Two identical cross members tie the side rails of a wheelchair's seat together. Datum: the chair's centreline and the rails' underside. The rails are 30 mm round mild steel tubes with axes 250 mm to each side, and they lie on top of the member. At the rear, pairs of 6 mm steel lugs stand against its back face about 212 mm from the centreline; their feet are 28 mm tall, centred 14.5 mm below datum. The front one rests on two supports 100 mm from the centreline, whose height will follow your section. Each rail brings 365 N from the rider. On the left a robot arm adds 175 N at 375 mm and an outward moment of 107 N m, partly through a 25 mm block underneath. A plate stands 270 mm from the centreline, so stay inside it, end closures included. Four a year; expect damp.

The front member's left overhang decides the section. At the support, the rail gives 365 × 0.15 = 55 N m, the arm's weight 175 × 0.275 = 48 and its moment 107: 210 N m in all.

Square tube of 30 × 2 mm has a section modulus of about 1,890 mm³ with its rounded corners, so it sees 111 MPa, under half of S235's yield. Square suits the neighbours better than round: its back is tall enough for the lugs' 28 mm feet, and its flat underside sits squarely on the supports.

The length is 530 mm, flush with the rails' outer sides. That leaves 5 mm to the plate at 270 mm, enough for a thin push-in plug that keeps damp out.

Mild steel welds directly to the rails and lugs. The tube is only sawn square; it has no holes or notches, since the rails simply lie on it. It is coated together with the seat frame.

CAD program (CadQuery, mm):

```python
"""Seat beam.

z runs to the chair's left and y up; the origin is on the centreline, 15 mm below the rails' underside.
"""

import cadquery as cq

RAIL_X = 250
RAIL = (30, 2)
SEAT_BEAM = (30, 2)


def box_tube(size, start, end):
    """Square tube (outside, wall) along z."""
    outside, wall = size
    inside = outside - 2 * wall
    length = end - start
    outer = (
        cq.Workplane("XY", origin=(0, 0, start))
        .rect(outside, outside)
        .extrude(length)
        .edges("|Z")
        .fillet(wall + 0.5)
    )
    bore = (
        cq.Workplane("XY", origin=(0, 0, start))
        .rect(inside, inside)
        .extrude(length)
        .edges("|Z")
        .fillet(0.5)
    )
    return outer.cut(bore)


RAIL_SIDE = RAIL_X + RAIL[0] / 2

result = box_tube(SEAT_BEAM, -RAIL_SIDE, RAIL_SIDE)
```
